Job: a wooden gear that turns on a fixed stub and rocks a slotted lever by means of a pin. It belongs to a hand-cranked display piece, of which 60 are made each year.

- It is driven by a 12-tooth gear, 4 mm thick, of module 1.75 and 25 degrees, 25.375 mm away. That gear is 23.4 mm over its tips and 16 mm at its roots, and its teeth are 2.13 mm thick on the pitch circle.
- An acetal bush enters from the frame side. Its knurled body is 7.55 mm across and 2.85 mm long, under a 10 mm flange that rests on the gear's inner face.
- The stub's 6 mm head lies between 3 and 4 mm from that face and must not meet the gear.
- The lever sweeps past at 4.3 mm.
- A 3 mm pin stands 8 mm from the axis and takes 3.5 N, 6.4 mm from the inner face.

It turns at about 21 rpm in rooms of changing humidity. Aim for 0.4 mm of backlash before lacquer.

With 12 teeth on the driver, the 25.375 mm centres call for 17 here. A profile shift of +0.45 mm makes the teeth 2.97 mm thick and gives the 0.4 mm of backlash with the driver's thin ones. The tips stand at 33.2 mm and the roots at 26.2 mm, so tips and roots clear by more than 0.5 mm.

The gear is 4 mm thick, like its driver. That encloses the stub's head and leaves 0.3 mm to the lever. The bore is 7.5 mm right through: 0.05 mm tight on the bush, and 0.75 mm clear round the head.

The pin's hole is 3.05 mm, for glue. Between it and the bore 2.7 mm of wood remains, and 3.6 mm to the tooth roots. The overhung 3.5 N presses on the hole's edges with only about 2 MPa.

Three crossed layers of cherry keep the gear round as humidity changes and support every tooth. Seat, pin hole and teeth are routed in one set-up, so they stay true to each other.

CAD program (CadQuery, mm):

```python
"""Right main gear."""

import math
import cadquery as cq

GLUE = 0.05  # glue line round a pin or a square
LEAD = 0.3
PIN_D = 3
SEAT_D = 7.5
MODULE = 1.75
PRESSURE_ANGLE = 25
BACKLASH = 0.4  # before lacquer, of a pair whose shifts cancel
PINION_TEETH = 6
RIGHT_IDLER_TEETH, RIGHT_MAIN_TEETH = 12, 17
LEFT_IDLER_TEETH, LEFT_MAIN_TEETH = 9, 20
TOOTH_FORMS = {
    PINION_TEETH: (14.5, 6.8, 0.6),
    RIGHT_IDLER_TEETH: (23.4, 16, -0.45),
    RIGHT_MAIN_TEETH: (33.2, 26.2, 0.45),
    LEFT_IDLER_TEETH: (19.1, 11.8, 0.2),
    LEFT_MAIN_TEETH: (38, 30.3, -0.2),
}
GEAR_T = 4
THROW = 8  # radius of the drive pins


def polar(radius, angle, centre=(0, 0)):
    return centre[0] + radius * math.cos(math.radians(angle)), centre[1] + radius * math.sin(math.radians(angle))


def mouths(part):
    """The edges of all openings in the inner face, on z = 0, which looks toward the frame."""
    return part.faces("<Z").edges().filter(lambda e: e.IsClosed())


def toothed(teeth):
    """A gear's outline: involute flanks drawn as arcs, radial under the base circle, with round roots. A tooth points along +x."""
    pitch_r, pitch = MODULE * teeth / 2, 360 / teeth
    base_r = pitch_r * math.cos(math.radians(PRESSURE_ANGLE))
    tip_d, root_d, shift = TOOTH_FORMS[teeth]
    tip_r, root_r = tip_d / 2, root_d / 2
    thicker = shift * math.tan(math.radians(PRESSURE_ANGLE)) - BACKLASH / 4

    def half_tooth(radius):
        involute = lambda r: math.tan(a := math.acos(min(base_r / r, 1))) - a
        return pitch / 4 + math.degrees(involute(pitch_r) - involute(radius) + thicker / pitch_r)

    half_gap = math.radians(pitch / 2 - half_tooth(base_r))
    round_r = root_r * math.cos(half_gap) / (1 - math.sin(half_gap))
    flank_r = max(base_r, round_r)
    middle_r = (flank_r + tip_r) / 2

    outline = cq.Workplane("XY").moveTo(*polar(round_r, -half_tooth(round_r)))
    for k in range(teeth):
        middle = k * pitch
        if round_r < flank_r:
            outline = outline.lineTo(*polar(flank_r, middle - half_tooth(flank_r)))
        outline = (
            outline
            .threePointArc(polar(middle_r, middle - half_tooth(middle_r)), polar(tip_r, middle - half_tooth(tip_r)))
            .threePointArc(polar(tip_r, middle), polar(tip_r, middle + half_tooth(tip_r)))
            .threePointArc(polar(middle_r, middle + half_tooth(middle_r)), polar(flank_r, middle + half_tooth(flank_r)))
        )
        if round_r < flank_r:
            outline = outline.lineTo(*polar(round_r, middle + half_tooth(round_r)))
        outline = outline.threePointArc(polar(root_r, middle + pitch / 2), polar(round_r, middle + pitch - half_tooth(round_r)))
    return outline.close()


teeth = RIGHT_MAIN_TEETH

gear = (
    toothed(teeth)
    .extrude(GEAR_T)
    .faces(">Z")
    .workplane(origin=(0, 0, GEAR_T))
    .hole(SEAT_D)
    .pushPoints([(THROW, 0)])
    .hole(PIN_D + GLUE)
)

result = mouths(gear).chamfer(LEAD)
```
